At each end of its swing, a robot's lower arm runs against an iron lug on the column. One cushion on each side of the arm must come between them; that makes 200 a year.

All distances are from the shoulder axis. The cushion sits on a flat, machined seat that runs from 150 to 204.5 mm, where a corner radius of 6.5 mm begins, and is 34.5 mm wide. An M5 thread, 10 mm deep, lies at 194 mm. The lug's flat face covers 142 to 180 mm. One degree past the end of travel it is parallel to the seat and 22 mm away, and there contact should begin.

The drive is rated at 1,500 N m. A full-speed overrun is rare but brings about 0.9 kJ; the cushion may be spoilt by it. Oil and metal dust are about.

A pad and a fixing have to share one small seat, and the fixing must never be struck. I therefore put the screw in a low foot beside the pad. The foot is 16 mm long and 5 thick, and the screw's head ends almost 10 mm outside the lug at first contact. The lug swings outward as it presses in; with the pad crushed to half its height, about 5 mm are left.

The pad is 34 mm wide, 36 long and 22 high, which fills the gap at contact. It is solid NBR of 90 Shore A, which stands oil. The lug meets about 29 × 32.5 mm of it, at a mean radius of 165 mm. The drive's 1,500 N m then press with 9.1 kN, or 9.6 N/mm².

A full-speed overrun is more than it can cushion. Taking 0.9 kJ over half the height means a mean force of 82 kN. The pad is a spare part after that, and this case has to be tested.

Sides with 2° of draft and one plain screw hole let a two-part mould make it.

The model, in FreeCAD:

```python
"""Bumper."""

import math
import FreeCAD as App
import Part
from FreeCAD import Vector

CLEAR = {3: 3.4, 4: 4.5, 5: 5.5, 6: 6.6, 8: 9, 10: 11, 12: 13.5}

BUMPER = (34, 36, 22)
BUMPER_FOOT = (16, 5)


def outline(u, v, centre, radius, level):
    """A rectangle of half sizes u and v with round corners, at a level along Z."""
    arcs = []
    for k, (i, j) in enumerate(((1, 1), (-1, 1), (-1, -1), (1, -1))):
        middle = Vector(centre[0] + i * (u - radius), centre[1] + j * (v - radius), level)
        angles = [math.radians(90 * k + a) for a in (0, 45, 90)]
        arcs.append([middle + Vector(radius * math.cos(a), radius * math.sin(a), 0) for a in angles])
    edges = []
    for arc, following in zip(arcs, arcs[1:] + arcs[:1]):
        edges.append(Part.Arc(*arc).toShape())
        edges.append(Part.LineSegment(arc[2], following[0]).toShape())
    return Part.Wire(edges)


def bumper(wide, long, high):
    """A solid pad of 90 Shore A. Its screw, at the origin, is in a low foot beside the face that is struck.
    From the screw, y runs toward the shoulder axis and z away from the seat."""
    foot, thick = BUMPER_FOOT
    u, v, centre = wide / 2, (long + foot) / 2, (0, long / 2)
    inset = high * math.tan(math.radians(2))
    piece = Part.makeLoft(
        [outline(u, v, centre, 2, 0), outline(u - inset, v - inset, centre, 2, high)], True, True
    )

    points = [(-foot, thick), (foot / 2, thick), (foot / 2 + 1, high + 1), (-foot, high + 1)]
    profile = Part.makePolygon([Vector(-wide, y, z) for y, z in points + points[:1]])
    space = Part.Face(profile).extrude(Vector(2 * wide, 0, 0))
    inner = [
        e for e in space.Edges
        if (e.CenterOfMass - Vector(0, foot / 2, thick)).Length < 1e-4
    ]
    space = space.makeFillet(2, inner)

    hole = Part.makeCone(CLEAR[5] / 2, (CLEAR[5] + 0.2) / 2, thick)
    return piece.cut(space).cut(hole)


result = bumper(*BUMPER)
Part.show(result)
```
